Two folding propeller blades swing on 4 mm shoulder screws, 25 mm either side of a motor's axis. A yoke below holds the screws' threads; this part holds their upper ends, so that they don't bend as cantilevers. It lies on the yoke's flat block, 36 x 13 mm, and two M3 screws 12 mm apart pass through both into the motor. The screws' shoulders are 6 mm long, and 4.5 mm of that is taken up by blade and washers. At the motor's free speed of 8,900 rpm each 6.5 g blade, with its centre of mass 95 mm out, pulls with about 540 N. We need 40 a year.

The shoulder length leaves 6 - 4.5 = 1.5 mm, so the strap is 1.5 mm sheet. It is 63 mm long and 13 mm wide, with round ends about the pivots, and covers the yoke's width.

If yoke and strap share the pull equally, the strap carries 270 N. Its weakest section lies beside two 8 mm lightening holes, where 5 x 1.5 = 7.5 mm² remain. That gives 36 MPa, little for 7075-T6.

Laser cutting makes the outline, the 3.4 mm screw holes and the lightening holes. The pivots are drilled afterwards in a jig to 4.05 mm, since their fit on the shoulders and their equal distance from the axis matter for balance. Tumbling takes off the sharp edges, and the pivots are masked when the strap is anodised.

The model, in FreeCAD:

```python
"""Prop strap."""

import FreeCAD as App
import Part
from FreeCAD import Vector

PROP_HOLES = 12
BLADE_R = 25
YOKE_W = 13
STRAP_T = 1.5
YOKE_HOLE = 8
YOKE_HOLE_SPAN = 26
CLEAR = {2.5: 2.9, 3: 3.4, 4: 4.5}
PIVOT_HOLE = 4.05  # slips over a 4 mm shoulder, and doesn't turn on it

r = YOKE_W / 2
outline = Part.Wire([
    Part.LineSegment(Vector(-BLADE_R, -r, 0), Vector(BLADE_R, -r, 0)).toShape(),
    Part.Arc(Vector(BLADE_R, -r, 0), Vector(BLADE_R + r, 0, 0), Vector(BLADE_R, r, 0)).toShape(),
    Part.LineSegment(Vector(BLADE_R, r, 0), Vector(-BLADE_R, r, 0)).toShape(),
    Part.Arc(Vector(-BLADE_R, r, 0), Vector(-BLADE_R - r, 0, 0), Vector(-BLADE_R, -r, 0)).toShape(),
])
strap = Part.Face(outline).extrude(Vector(0, 0, STRAP_T))

holes = []
for span, d in [(PROP_HOLES, CLEAR[3]), (YOKE_HOLE_SPAN, YOKE_HOLE), (2 * BLADE_R, PIVOT_HOLE)]:
    for x in (-span / 2, span / 2):
        holes.append(Part.makeCylinder(d / 2, STRAP_T + 2, Vector(x, 0, -1)))

result = strap.cut(holes)
Part.show(result)
```
